The grip of a caulking gun, which also houses its ratchet, is fixed to the rear of a steel cup whose floor is flat to 23.8 mm radius. From that floor and the rod's axis, positions are (behind, above) in mm. A 6.5 mm rod with 3.2 mm long notches passes through on the axis. A trigger 17.6 mm wide swings inside on a rivet at (38, -28), 6 mm thick with a 4.2 mm tail. Two more rivets, 4.5 mm with 3.2 mm tails, sit at (20, -14) and (20, -26.5). Under the head of each of the three, a knurled neck 0.25 mm thicker than the rivet bites into one side of the grip. The first rivet carries 1.1 kN and the second 1.14 kN, each shared by both sides. A return spring's leg rests against the inside rear. A 1.5 mm wire ring hangs at (56, -126.5). The cup has 4 mm jig holes 16 mm to each side, 11 mm up. Yearly need: 200,000, for outdoor use.

Trigger and pawls need two parallel walls, and the hand needs a smooth back, so I press a channel from 0.8 mm S355 sheet, open to the front. It is 20 mm wide outside and leaves the trigger 0.4 mm on each side. The back lies 58 mm behind the cup, with corner radii up to 6 mm where the palm presses.

Two flanges turn outward for spot welding and end at 23.5 mm radius, on the flat of the cup. Jig holes match the cup's.

The rod's hole is 7 mm. A bare 0.8 mm edge could drop into a notch, so a collar is drawn 2.5 mm to the rear with a rounded mouth.

One cheek has holes for the rivets' full diameters and the other for their tails, each 0.2 mm larger to allow for the coat. The highest bearing stress is at a small tail: 570 N/(3.2 × 0.8 mm) = 223 MPa, which S355 takes. Each cheek also has a 10.5 mm window.

The model, in CadQuery:

```python
"""Handle."""

import cadquery as cq

CRADLE_T = 0.6
CUP_T = 1
BORE = 51.5
CRADLE_R = BORE / 2 + CRADLE_T
CUP_R = CRADLE_R + CUP_T
JIG_D, JIG_HOLES = 4, [(16, 11), (-16, 11)]  # (y, z)
HANDLE_T = 0.8
HANDLE_W, HANDLE_TOP, SHOULDER_R, BACK = 20, 24, 6, 58
BACK_ROWS = [(30, BACK, 2.5), (-5, BACK, 2.5), (-40, BACK, 3.5), (-70, BACK, 6), (-95, BACK, 6), (-118, 59, 5.5), (-140, 62, 4)]  # z, x, corner radius
GRIP_EDGE = [(-1, -21), (7, -24.5), (15, -30.5), (25, -41), (32, -54), (35, -68), (36.5, -90), (42, -115), (52, -130), (64, -134.5)]
FLANGE_R, FLANGE_BEND = 23.5, 1.6  # weld flanges
WINDOW_D, NEAR_WINDOW, FAR_WINDOW = 10.5, (32.5, 6), (21.5, 15)
PIVOT, HOLD_PIN, STOP_PIN, RING_PIN = (38, -28), (20, -14), (20, -26.5), (56, -126.5)
ROD_HOLE = 7
BACK_COLLAR = 2.5
COLLAR_ROOT = 0.6
PIN_D, PLAY = 4.5, 0.2  # of a pin in a punched hole, before the coat
PIVOT_RIVET = (6, 4.2, 9, 1.8, 7.2)
SMALL_RIVET = (PIN_D, 3.2, 7, 1.3, 5.6)
RING_HOLE = 2


def cheek_holes(side):
    """The far cheek (1) takes the rivets' necks, the near one (-1) their tails."""
    rivets = [(place, rivet[side < 0] + PLAY) for place, rivet in ((PIVOT, PIVOT_RIVET), (HOLD_PIN, SMALL_RIVET), (STOP_PIN, SMALL_RIVET))]
    return [*rivets, (NEAR_WINDOW if side < 0 else FAR_WINDOW, WINDOW_D), (RING_PIN, RING_HOLE)]


def handle_core(inset):
    """The room that the handle's outer (inset 0) or inner face closes in."""
    rows = [
        cq.Sketch()
        .push([((x - inset) / 2, 0)])
        .rect(x - inset, HANDLE_W - 2 * inset)
        .reset()
        .vertices(">X")
        .fillet(radius - inset)
        .moved(cq.Location((0, 0, z)))
        for z, x, radius in BACK_ROWS
    ]
    wires = [face.outerWire() for row in rows for face in row]
    return cq.Workplane(obj=cq.Solid.makeLoft(wires))


def folded_handle():
    inside, root, top, bottom = HANDLE_W / 2 - HANDLE_T, FLANGE_BEND + HANDLE_T, BACK_ROWS[0][0], BACK_ROWS[-1][0]
    front = cq.Workplane("YZ").rect(2 * HANDLE_W, -4 * bottom).extrude(root, both=True)
    flange = (
        cq.Workplane("XY", origin=(0, 0, top))
        .moveTo(0, CUP_R)
        .lineTo(0, inside + root)
        .tangentArcPoint((root, inside), relative=False)
        .lineTo(root + 1, inside)
        .lineTo(root + 1, inside + HANDLE_T)
        .lineTo(root, inside + HANDLE_T)
        .tangentArcPoint((HANDLE_T, inside + root), relative=False)
        .lineTo(HANDLE_T, CUP_R)
        .close()
        .extrude(bottom - top)
    )
    rod_hole = cq.Workplane("YZ", origin=(BACK, 0, 0)).circle(ROD_HOLE).extrude(2 * HANDLE_T, both=True)
    bore_r = ROD_HOLE / 2
    collar_r = bore_r + HANDLE_T
    collar = (
        cq.Workplane("XZ")
        .moveTo(BACK + BACK_COLLAR, bore_r)
        .lineTo(BACK + COLLAR_ROOT, bore_r)
        .tangentArcPoint((BACK - HANDLE_T, collar_r + COLLAR_ROOT), relative=False)
        .lineTo(BACK - HANDLE_T, ROD_HOLE)
        .lineTo(BACK, ROD_HOLE)
        .lineTo(BACK, collar_r + COLLAR_ROOT)
        .tangentArcPoint((BACK + COLLAR_ROOT, collar_r), relative=False)
        .lineTo(BACK + BACK_COLLAR, collar_r)
        .close()
        .revolve(360, (0, 0, 0), (1, 0, 0))
    )
    return (
        handle_core(0)
        .cut(handle_core(HANDLE_T))
        .cut(front)
        .union(flange)
        .union(flange.mirror("XZ"))
        .cut(rod_hole)
        .union(collar)
    )


(front, _), (rear, _) = GRIP_EDGE[0], GRIP_EDGE[-1]
outline = (
    cq.Workplane("XZ")
    .spline(GRIP_EDGE)
    .lineTo(rear, HANDLE_TOP)
    .lineTo(front + SHOULDER_R, HANDLE_TOP)
    .tangentArcPoint((front, HANDLE_TOP - SHOULDER_R), relative=False)
    .close()
    .extrude(CUP_R, both=True)
)
flange_outline = (
    cq.Workplane("YZ")
    .circle(FLANGE_R)
    .extrude(rear, both=True)
    .union(cq.Workplane("XY").box(2 * rear, HANDLE_W + FLANGE_BEND, -2 * BACK_ROWS[-1][0]))
)
jig_holes = cq.Workplane("YZ").pushPoints(JIG_HOLES).circle(JIG_D / 2).extrude(rear)

handle = folded_handle().intersect(outline).intersect(flange_outline).cut(jig_holes)
for side in (1, -1):
    for place, d in cheek_holes(side):
        handle = handle.cut(cq.Workplane("XZ").center(*place).circle(d / 2).extrude(-side * HANDLE_W))

result = handle
```
